Background: two pull handles let a user draw a 53 kg bench instrument forward or lift its front edge. 240 handles a year.

Requirements:
- Stands upright on a flat 4 mm panel, over two 5.5 mm holes 80 mm apart.
- Only the back of the panel is reachable for fixing, and nothing may show in front.
- The free strip of panel is 21 mm wide.
- Fingers must pass behind the grip; it may stand up to 45 mm off the panel.
- Load: 250 N along the grip or away from the panel.
- Bare hands, indoor air, wiping with alcohol.

A bow bent from 8 mm stainless rod needs no welding and no coating; polishing finishes it. Two 90° bends of 12 mm centre radius form the grip.

The centre line stands 31 mm off the panel, which leaves 27 mm for fingers. Between the legs there are 72 mm, enough for three fingers rather than a whole hand.

Each foot is tapped M5, 11 mm deep, for a screw from behind. The leg is straight for 19 mm, so the thread ends well before the bend. With 250 N along the grip, each leg takes 125 N at 31 mm. Even if the foot carries the whole moment, the drilled section sees 125 × 31 / 43 = 90 MPa, under half the yield strength of 304.

The part in FreeCAD (millimetres):

```python
"""Handle."""

import math

import FreeCAD as App
import Part
from FreeCAD import Vector

Z = Vector(0, 0, 1)
BOTH = (-1, 1)
THREAD = {3: 7.5, 4: 9, 5: 11}  # depth of blind threads

HANDLE_PITCH = 80
HANDLE_REACH = 31
HANDLE_D = 8

feet = [Vector(s * HANDLE_PITCH / 2, 0, 0) for s in BOTH]

# centre line: two legs and a grip, joined by round bends
radius = 1.5 * HANDLE_D
x = HANDLE_PITCH / 2
bend_x = x - radius
bend_z = HANDLE_REACH - radius
middle = radius * math.sqrt(0.5)

left_leg = Vector(-x, 0, bend_z)
left_grip = Vector(-bend_x, 0, HANDLE_REACH)
right_grip = Vector(bend_x, 0, HANDLE_REACH)
right_leg = Vector(x, 0, bend_z)

path = Part.Wire([
    Part.LineSegment(feet[0], left_leg).toShape(),
    Part.Arc(left_leg, Vector(-bend_x - middle, 0, bend_z + middle), left_grip).toShape(),
    Part.LineSegment(left_grip, right_grip).toShape(),
    Part.Arc(right_grip, Vector(bend_x + middle, 0, bend_z + middle), right_leg).toShape(),
    Part.LineSegment(right_leg, feet[1]).toShape(),
])
profile = Part.Wire([Part.Circle(feet[0], Z, HANDLE_D / 2).toShape()])
rod = path.makePipeShell([profile], True, False)

holes = [Part.makeCylinder(5 / 2, THREAD[5], foot, Z) for foot in feet]
handle = rod.cut(holes)

result = handle
Part.show(result)
```
